The tall plastic shell of an outdoor robot needs support inside its upper walls. A fan and a loudspeaker must also sit behind the grilles in those walls.

Datum: the axis of a steel post, 76 mm in diameter, at the height of the grilles' centres; y rearward, in mm.
- Walls: inner faces 221.7 to each side, leaning in 2.6° going up.
- Shell screws, M5 from outside: 91 up, at y -29 and 33, each side.
- Grille centres: y -6. Fan and speaker need a 90 opening and M4 studs on an 82.5 square.
- Four bolts far below, at 157 to each side and y ±35, are tightened from above with a long key.
- Room: the roof is 160 up; another sheet's edges are 69 down along the walls; a moving arm begins at y 78.
- Load: a 200 N push on one wall at the screws.
- 150 a year.

Both walls and the post can be joined by one sheet bent to a bridge. Steel S235 lets it be welded to the post, through a 76.4 mm hole. It is laser-cut from 2.28 mm sheet, 124 mm wide.

The top lies 119 mm above the grilles. The legs follow the walls' lean and end 61 mm below the grilles, clear of the sheet there. Each leg has a 90 mm opening with four stud holes, and two 6.4 mm holes for clinch nuts, since the shell screws come from outside. Four 16 mm holes in the top let the long key through to the bolts.

Two windows of 86 by 76 mm lighten the top and set its strength. A 200 N push acts 27 mm below the sheet and bends it with 5.4 N m. The two 24 mm strips beside a window then see about 130 MPa, against a yield of 235.

The model, in build123d:

```python
"""Shell stay. Holds the shell's upper walls, the speaker and the fan.

The brief's datum, on the post's axis at the height of the grilles' centres, lies at x 0, y 62, z 433 here; y points rearward and z up.
"""

import math
from build123d import *

PAN_Y = 62
GAUGE_16 = 1.52
GAUGE_14 = 1.9
GAUGE_13 = 2.28
GAUGE_11 = 3.04
PLATE_5 = 4.76
PLATE_6 = 6.35
LEAF_T = 0.38
BEND_RADIUS = {LEAF_T: 2, GAUGE_16: 2, GAUGE_14: 2, GAUGE_13: 3, GAUGE_11: 4, PLATE_5: 6, PLATE_6: 8}
CLINCH = {4: (5.4, 7.9, 2), 5: (6.4, 8.7, 2), 6: (8.7, 11, 4), 8: (10.5, 12.7, 5.5)}  # self-clinching nuts: hole, body, height
WALL = 4.3
DRAFT = 2.6
SKIRT_X = 238
SKIRT_Z = 168
GRILLE_Y = 56
GRILLE_Z = 433
STAY_SCREWS = [(33, 524), (95, 524)]
CHEEK_TOP = 326
DECK_TOP = CHEEK_TOP + GAUGE_11
BOLT_X = 157
PILLAR_D = 76
STAY_TOP = 552
FAN_HOLES = 82.5


def tan(angle):
    return math.tan(math.radians(angle))


def side_x(z):
    """Half the shell's width at a height."""
    return SKIRT_X - (z - SKIRT_Z) * tan(DRAFT)


def seat(x, y, z, way=(0, 0, 1)):
    """A place on a face, with its z pointing out of that face."""
    return Plane((x, y, z), z_dir=way).location


def grid_of(xs, ys, z=0, way=(0, 0, 1)):
    return [seat(x, y, z, way) for x in xs for y in ys]


def pair(size, middle=0):
    return middle - size / 2, middle + size / 2


def within(frames, places):
    """Each place in each frame."""
    return [f * p for f in (frames if isinstance(frames, list) else [frames]) for p in places]


def outline(corners):
    """A polygon from corners (x, y) or (x, y, radius)."""
    area = sum(a[0] * b[1] - a[1] * b[0] for a, b in zip(corners, corners[1:] + corners[:1]))
    with BuildSketch() as sketch:
        Polygon(*[c[:2] for c in (corners if area > 0 else corners[::-1])], align=None)
        for corner in corners:
            if len(corner) > 2 and corner[2]:
                fillet(sketch.vertices().sort_by_distance((*corner[:2], 0))[0], corner[2])
    return sketch.sketch


def mirrored(corners):
    """The corners of one half, followed by their mirror image about x = 0."""
    return corners + [(-c[0], *c[1:]) for c in corners[::-1]]


def strip(line, t, r):
    """The section of a sheet of thickness t that follows a middle line, with inside radius r."""
    points, sides = [Vector(p) for p in line], {1: [], -1: []}
    ways = [(b - a).normalized() for a, b in zip(points, points[1:])]
    for point, before, after in zip(points, ways[:1] + ways, ways + ways[-1:]):
        mitre = Vector(-before.Y - after.Y, before.X + after.X) / (1 + before.dot(after))
        turn = before.cross(after).Z
        for side, corners in sides.items():
            corner = point + mitre * (side * t / 2)
            corners.append((corner.X, corner.Y, 0 if abs(turn) < 1e-9 else r if turn * side > 0 else r + t))
    return outline(sides[1] + sides[-1][::-1])


def fold(section, reach):
    """Bent sheet from its section (plane, middle line, thickness), to each side of that plane."""
    plane, line, t = section
    extrude(plane * strip(line, t, BEND_RADIUS[t]), reach, both=True)


def trim(plane, corners, mode=Mode.INTERSECT):
    """Keeps, or cuts away, what lies inside an outline as seen square to a plane."""
    extrude(plane * outline(corners), 600, both=True, mode=mode)


def block(xs, ys, zs, r=0, mode=Mode.ADD):
    """A box between limits, with upright corners of radius r."""
    corners = [(xs[0], ys[0], r), (xs[1], ys[0], r), (xs[1], ys[1], r), (xs[0], ys[1], r)]
    extrude(Plane.XY.offset(zs[0]) * outline(corners), zs[1] - zs[0], mode=mode)


def boss(d, places, z0, z1, mode=Mode.ADD):
    """A cylinder from z0 to z1 along the z of each place."""
    add([Solid.make_cylinder(d / 2, z1 - z0, Plane(p * Pos(0, 0, z0))) for p in places], mode=mode)


def drill(d, places, depth, start=0):
    """A hole into the face of each place, from start to depth."""
    boss(d, places, -depth, -start, Mode.SUBTRACT)


REARWARD = (0, 1, 0)


def on_side(y, z, s=1, sunk=0):
    """A place on the shell's left (1) or right (-1) wall."""
    return seat(s * side_x(z), y, z, (s, 0, tan(DRAFT))) * Pos(0, 0, -sunk)


def on_sides(spots, sunk=0):
    return [on_side(y, z, s, sunk) for s in (1, -1) for y, z in spots]


PEDESTAL_BOLTS = grid_of(pair(2 * BOLT_X), pair(70, PAN_Y), DECK_TOP + PLATE_5)
VENTS_AT = [on_side(GRILLE_Y, GRILLE_Z, s, WALL + GAUGE_13) for s in (1, -1)]
VENT_UNITS = [Plane(v.position, x_dir=REARWARD, z_dir=-Plane(v).z_dir).location for v in VENTS_AT]  # z points inboard
VENT_SCREWS = grid_of(pair(FAN_HOLES), pair(FAN_HOLES), 6)
HALF_13 = GAUGE_13 / 2
ACROSS = Plane.XZ  # sections of sheets whose bends run lengthwise


def under_wall(z, t):
    """The middle line of a sheet that lies against the inside of the shell's wall."""
    return side_x(z) - (WALL + t / 2) * math.hypot(1, tan(DRAFT)), z


STAY_SECTION = ACROSS, mirrored([under_wall(372, GAUGE_13), under_wall(STAY_TOP - HALF_13, GAUGE_13)]), GAUGE_13

with BuildPart() as stay:
    fold(STAY_SECTION, 200)
    trim(Plane.XY, mirrored([(240, GRILLE_Y - 60), (240, GRILLE_Y + 64)]))
    drill(PILLAR_D + 0.4, [seat(0, PAN_Y, STAY_TOP)], GAUGE_13)
    drill(16, [seat(p.position.X, p.position.Y, STAY_TOP) for p in PEDESTAL_BOLTS], GAUGE_13)  # for the driver
    for x in pair(194):
        block(pair(86, x), pair(76, GRILLE_Y + 2), (STAY_TOP - GAUGE_13, STAY_TOP), r=15, mode=Mode.SUBTRACT)
    drill(90, VENT_UNITS, 5)
    drill(4, within(VENT_UNITS, VENT_SCREWS), 10)
    drill(CLINCH[5][0], on_sides(STAY_SCREWS), 10)

result = stay.part
```
